- Hold a 200 W servo motor on a robot's elbow and let it slide to tension a toothed belt.
- Datum: motor shaft, seen in the plate's plane.
- Motor, behind: 60 mm square flange, 50 mm pilot 3 mm long, four 5.5 mm holes on a 70 mm circle at 45°. Its screws go in from the motor's side.
- Housing, in front: three M5 threads at (43, 11), (−23, 39) and (−2, 39). Nothing may stand out toward it.
- The driven pulley is at (67, 87). Travel: 5 mm toward it for fitting the belt, 2 mm away for tension.
- The housing's flat is stepped. It ends at y = 26, except that it reaches y = 35 where x is below 34, and y = 52 where x is below 11.
- Motor peak torque: 1.4 N m.
- Spatter possible; 400 a year.

This is a flat job, so the plate is laser cut from 6 mm S235, tapped and zinc plated. Steel gives the four M5 motor threads their strength in that thickness, and 6 mm swallows the 3 mm pilot. The front face stays flush.

Three slots, 5.5 mm wide, run at 52° along the line between the pulleys. Each allows 5 mm toward the driven pulley and 2 mm away, so the belt goes on slack and is tightened without tilting the motor.

The odd outline follows the housing's flat. Its three steps end at y = 20, 30 and 47. With the plate moved fully toward the pulley they reach 24, 34 and 51, still inside the limits of 26, 35 and 52. The 50.2 mm bore centres the motor with 0.2 mm play.

The part in OpenSCAD (millimetres):

```openscad
// Motor 4 plate.

$fn = 96;

ELBOW_OFFSET = 165;
CLEAR_5 = 5.5;

MOTOR_200_PILOT = 50;
MOTOR_200_PCD = 70;
MOTOR_200_SCREW = 5;

// travel of the motor plates each way in their slots
BELT_SLACK = 5;
BELT_TIGHT = 2;
SEAT_4_X = 170;
LOBE_Y = 87;
LOBE_Z = 98;
PLATE = 6;  // motor plates

MOTOR_4_SLOTS = [[76, 141], [48, 75], [48, 96]];  // y, z on the link

function unit(v) = v / norm(v);

// Points of a link as they lie on a plate.
function on_plate(p) = [p[1] - LOBE_Z, LOBE_Y - p[0]];

BELT_4_WAY = unit(on_plate([0, ELBOW_OFFSET]));

// The arc of radius r that rounds corner p between its neighbours a and b.
function rounded(a, p, b, r) =
    let (
        u = unit(a - p),
        v = unit(b - p),
        half = acos(u * v) / 2,
        centre = p + unit(u + v) * r / sin(half),
        from = p + u * r / tan(half) - centre,
        start = atan2(from[1], from[0]),
        sweep = sign(cross(p - a, b - p)) * (180 - 2 * half),
        steps = ceil($fn * abs(sweep) / 360)
    )
    [for (k = [0:steps]) centre + r * [cos(start + sweep * k / steps), sin(start + sweep * k / steps)]];

// A face through corners [x, y, radius].
module outline(corners) {
    n = len(corners);
    xy = [for (c = corners) [c[0], c[1]]];
    polygon([
        for (i = [0:n - 1])
            each rounded(xy[(i + n - 1) % n], xy[i], xy[(i + 1) % n], corners[i][2])
    ]);
}

// The belt slackens as the plate moves along way.
module slot(p, way) {
    hull()
        for (q = [p - way * BELT_SLACK, p + way * BELT_TIGHT])
            translate(q) circle(d = CLEAR_5);
}

edge = [
    [-32, -32, 6], [32, -32, 6], [52, 0, 6], [52, 20, 6], [30, 20, 3],
    [30, 30, 4], [6, 30, 3], [6, 47, 5], [-32, 47, 6]
];

linear_extrude(height = PLATE)
    difference() {
        outline(edge);

        for (p = MOTOR_4_SLOTS)
            slot(on_plate(p), BELT_4_WAY);

        // motor pilot bore
        circle(d = MOTOR_200_PILOT + 0.2);

        // motor screw threads, plain
        for (a = [45:90:315])
            rotate(a) translate([MOTOR_200_PCD / 2, 0]) circle(d = MOTOR_200_SCREW);
    }
```
